Fingers turn this knob to move an axis by hand, either a motor's rear shaft or the pinion shaft of a small slide. Both shafts are 5 mm with a flat 0.5 mm deep. The motor's projects 14 mm from its rear face; the slide's projects 10.5 mm from where the knob may begin. One turn moves the motor axis 1 mm and the slide 25 mm, so a good grip matters more than torque. Forty a year cover all the shafts.

One knob serves both shafts if it fits the shorter one, so it is 10 mm long. The outer half is a knurled rim of 20 mm diameter for the fingertips. The inner half is a plain 12 mm hub.

The hub gives an M3 set screw a place outside the knurl. Its wall is 3.5 mm, enough for a 4 mm screw that bears on the flat without standing proud. The flat stops the knob from slipping, and a burr from the screw cannot jam the bore when the knob is pulled off.

The bore is reamed to 5.02 mm. The knob is turned from 6061-T6 bar, with 0.5 mm chamfers on the rim's edges, and the screw hole is tapped in a jig.

The part in FreeCAD (millimetres):

```python
"""Knob."""

import FreeCAD as App
import Part
from FreeCAD import Vector

BACK = Vector(0, 1, 0)

SLIP = 0.02
EDGE = 0.5
SHAFT_D = 5
KNOB_D = 20
KNOB_L = 10
KNOB_HUB_D = 12
KNOB_HUB_L = 5


def disc(d, z0, z1):
    return Part.makeCylinder(d / 2, z1 - z0, Vector(0, 0, z0))


knob = disc(KNOB_D, KNOB_HUB_L, KNOB_L)  # knurled
knob = knob.makeChamfer(EDGE, [e for e in knob.Edges if isinstance(e.Curve, Part.Circle)])
knob = knob.fuse(disc(KNOB_HUB_D, 0, KNOB_HUB_L)).removeSplitter()
knob = knob.cut(disc(SHAFT_D + SLIP, 0, KNOB_L))
knob = knob.cut(Part.makeCylinder(3 / 2, KNOB_HUB_D, Vector(0, 0, KNOB_HUB_L / 2), BACK))  # M3 set screw

result = knob
Part.show(result)
```
